This forearm carries a welding robot's wrist and rolls about its own axis. z runs forward from the elbow; x is left, y up.

At z −28 a gear meets it with a 63 mm spigot, 4 long, and six M5 on a 71 mm circle at 7.65°, 97.65°, 142.65°, 187.65°, 277.65° and 322.65°. Bearings: bore 80 from −27.5 to −17.5, bore 85 from 152 to 165. A hard seal ring, bore 85, is pressed on from 165 to 181 and backs the front bearing. At z 612 the wrist, 98 mm across, meets it with a 63 mm spigot, 3 long, M5 at (±26.5, ±30) and a 4 mm dowel at (−14, 38).

Two 12 mm shafts spin inside, 22 mm off the axis. Allow 160 N m of bending at the front bearing and 40 N m of torsion. A calibration level must sit near the wrist. The elbow housing ends at z 178 and has a zero mark there, straight below the axis; the tube needs one to match, just in front of it. Make 1,000 a year.

The shafts reach 28 mm from the axis, so a 62 mm bore leaves them 3 mm of room. Outside, the bearings and the wrist set the size, and the tube comes out far stronger than it needs to be: 160 N m on 85 / 62 mm is under 4 N/mm². Aluminium is therefore enough, and it keeps weight off the elbow. Apart from holes and two flats it is round throughout, so it is turned from hollow bar.

Ring and bearings all go on from the rear. The tube grows from 80 to 85 mm on the way forward, and a 102 mm shoulder at z 181 stops the ring. From there it tapers to 92 and flares to 98 to meet the wrist flush.

At the rear face the wall is 8.5 mm, just enough for the M5 threads. Both ends are bored to 63 mm for the spigots, 6 deep. Two opposite flats, 9 x 44 mm, take the level.

CAD program (CadQuery, mm):

```python
"""Arm tube."""

import math
import cadquery as cq


def polar(radius, angle):
    return radius * math.cos(math.radians(angle)), radius * math.sin(math.radians(angle))


def corners(x, y):
    return [(i * x, j * y) for i, j in ((1, 1), (-1, 1), (-1, -1), (1, -1))]


def angle_between(a, b, opposite):
    return math.degrees(math.acos((a * a + b * b - opposite * opposite) / (2 * a * b)))


def centres(stage):
    return stage[0] * (stage[1] + stage[2]) / 2


FOREARM = 720
LEAD_IN = 0.5
INTERFERENCE = 0.08  # of a shaft in the 85 bore
PITCH = {2.5: 0.45, 3: 0.5, 4: 0.7, 5: 0.8, 6: 1, 8: 1.25, 10: 1.5, 12: 1.75, 16: 2}
SYNC_MARK = (3, 1.5)  # diameter and depth
BARREL_END = 178
ROLL_FLOOR = -28
WRIST_JOINT, WRIST_PLATE_T, WRIST_R = -100, 8, 49
TUBE_END = FOREARM + WRIST_JOINT - WRIST_PLATE_T
TUBE_R = 102 / 2  # at its widest
# (radius, z) points of the turned profile
TUBE = [
    (80 / 2 - LEAD_IN, ROLL_FLOOR),
    (80 / 2, ROLL_FLOOR + LEAD_IN),
    (80 / 2, -14),
    (83 / 2, 148),
    (85 / 2, 148),
    (85 / 2, 165),
    ((85 + INTERFERENCE) / 2, 165),
    ((85 + INTERFERENCE) / 2, 181),
    (TUBE_R - LEAD_IN, 181),
    (TUBE_R, 181 + LEAD_IN),
    (92 / 2, 440),
    (92 / 2, 500),
    (WRIST_R, TUBE_END - LEAD_IN),
    (WRIST_R - LEAD_IN, TUBE_END),
]
TUBE_BORE = [
    (63 / 2 + LEAD_IN, ROLL_FLOOR),
    (63 / 2, ROLL_FLOOR + LEAD_IN),
    (63 / 2, ROLL_FLOOR + 6),
    (62 / 2, ROLL_FLOOR + 6),
    (62 / 2, TUBE_END - 6),
    (63 / 2, TUBE_END - 6),
    (63 / 2, TUBE_END - LEAD_IN),
    (63 / 2 + LEAD_IN, TUBE_END),
]
TUBE_MARK, TUBE_MARK_AT = (9, 44), TUBE_END - 24
WRIST_SPUR = (0.5, 18, 72)
PINION_Y, DRIVE_R = 27.5, 22
DRIVE_ANGLE = angle_between(PINION_Y, DRIVE_R, centres(WRIST_SPUR))
WRIST_SCREWS = corners(26.5, 30)
TUBE_DOWEL = (-14, 38)
TUBE_SCREWS = [polar(35.5, DRIVE_ANGLE + a) for a in (45, 90, 135, -45, -90, -135)]


def tap(places, d, mouth, depth):
    """Blind threads, drilled three pitches deeper."""
    face = cq.Workplane("XY", origin=(0, 0, mouth))
    thread = face.pushPoints(places).circle(d / 2).extrude(depth)
    drilled = depth + math.copysign(3 * PITCH[d], depth)
    drill = (
        cq.Workplane("XY", origin=(0, 0, mouth))
        .pushPoints(places)
        .circle((d - PITCH[d]) / 2)
        .extrude(drilled)
    )
    return thread.union(drill)


tube = (
    cq.Workplane("XZ")
    .polyline(TUBE + TUBE_BORE[::-1])
    .close()
    .revolve(360, (0, 0), (0, 1))
)
tube = tube.cut(tap(TUBE_SCREWS, 5, ROLL_FLOOR, 15))
tube = tube.cut(tap(WRIST_SCREWS, 5, TUBE_END, -14))

# Fits have a lead-in at the mouth.
dowel_hole = (
    cq.Workplane("XZ", origin=(*TUBE_DOWEL, TUBE_END))
    .polyline([(0, 0), (4 / 2 + LEAD_IN, 0), (4 / 2, -LEAD_IN), (4 / 2, -7), (0, -7)])
    .close()
    .revolve(360, (0, 0), (0, 1))
)
tube = tube.cut(dowel_hole)

# One of the two dimples that line up across a joint at its zero, where the turn counter is set.
sync_mark = (
    cq.Workplane("XZ", origin=(0, -TUBE_R + SYNC_MARK[1], BARREL_END + 8))
    .circle(SYNC_MARK[0] / 2)
    .extrude(SYNC_MARK[1] + 0.5)
)
tube = tube.cut(sync_mark)

for side in (1, -1):
    seat = (
        cq.Workplane("XY")
        .box(4, *TUBE_MARK)
        .edges("|X")
        .fillet(4)
        .translate((side * (WRIST_R - 2), 0, TUBE_MARK_AT))
    )
    tube = tube.cut(seat)  # seats for the calibration level

result = tube
```
